On a small survey aircraft, each landing leg stands inboard of the block that holds an arm. This part joins the two under the hub, so that a landing reaches the arm's block.

Measured from the hub's centre, x outward:
- Leg block below: four M3 threads at x = 78.8 and 100.8, y = ±12. Its screws come from above.
- Arm's block above: four M3 threads at x = 121 and 137, y = ±15. Its screws come from below.
- A 2.5 mm hub plate lies between this part and the arm's block, and under the heads of the leg's screws. All threads are 8 mm deep.
- Touchdown: 286 N up and 143 N outward, at x = 188 and 370 mm below the part.
- The arm folds down just outboard of x = 142; stay inside that.
- 100 a year.

Bending at touchdown settles this plate. About the screw row at x = 100.8, the moment is 286 x 0.087 + 143 x 0.370 = 78 N m.

A plate 39 mm wide and 7 mm thick, less two 3.4 mm holes, has a section modulus of 32.2 x 7² / 6 = 263 mm³. If it took everything alone, the stress would be about 296 MPa. That is above the yield of 6061-T6, near 275 MPa, and well below that of 7075-T6, so it is 7075.

The thickness also suits one screw for all eight places. An M3 x 16 passes 7 + 2.5 mm and leaves 6.5 mm in an 8 mm thread.

The outline is a plain rectangle with 3 mm corners, milled flat. It runs from x = 69.8 to 141.5, which takes in both screw patterns and stays inside the arm's fold. A 16 mm hole lies in the middle of the leg's screw pattern.

The part in build123d (millimetres):

```python
"""Leg plate. Ties a leg block to the arm's block (ROOT in the names below) beside it, so that a landing reaches that block too."""

import math
from build123d import *

CLEAR = {2: 2.4, 2.5: 2.9, 3: 3.4, 4: 4.5}
FLOOR_T = 2.5
FLOOR_Z = 387
HUB_Z = FLOOR_Z - FLOOR_T
PIVOT_R = 150
ROOT_W = 38
ROOT_FACE = -8
ROOT_HOLES = [(x, y) for x in (-29, -13) for y in (-15, 15)]
TRACK = 376
SPLAY = 15
CAP_D = 22
LEG_PLATE_T, LEG_PLATE_HOLE = 7, 16
LEG_PLATE_Z = HUB_Z - LEG_PLATE_T
LEG_TOP = (LEG_PLATE_Z - CAP_D / 2) / math.cos(math.radians(SPLAY))
LEG_TOP_X = TRACK / 2 - LEG_TOP * math.sin(math.radians(SPLAY))
LEG_HEAD = (38, 32)
LEG_HOLES = [(x, y) for x in (-11, 11) for y in (-12, 12)]
LEG_PLATE_HOLES = [(LEG_TOP_X + x, y) for x, y in LEG_HOLES] + [(PIVOT_R + x, y) for x, y in ROOT_HOLES]

start, end = LEG_TOP_X - LEG_HEAD[0] / 2 - 1, PIVOT_R + ROOT_FACE - 0.5
with BuildPart() as plate:
    with BuildSketch():
        with Locations(((start + end) / 2, 0)):
            RectangleRounded(end - start, ROOT_W + 1, 3)
    extrude(amount=LEG_PLATE_T)
    with Locations(LEG_PLATE_HOLES):
        Hole(CLEAR[3] / 2)
    with Locations((LEG_TOP_X, 0)):
        Hole(LEG_PLATE_HOLE / 2)

result = plate.part
```
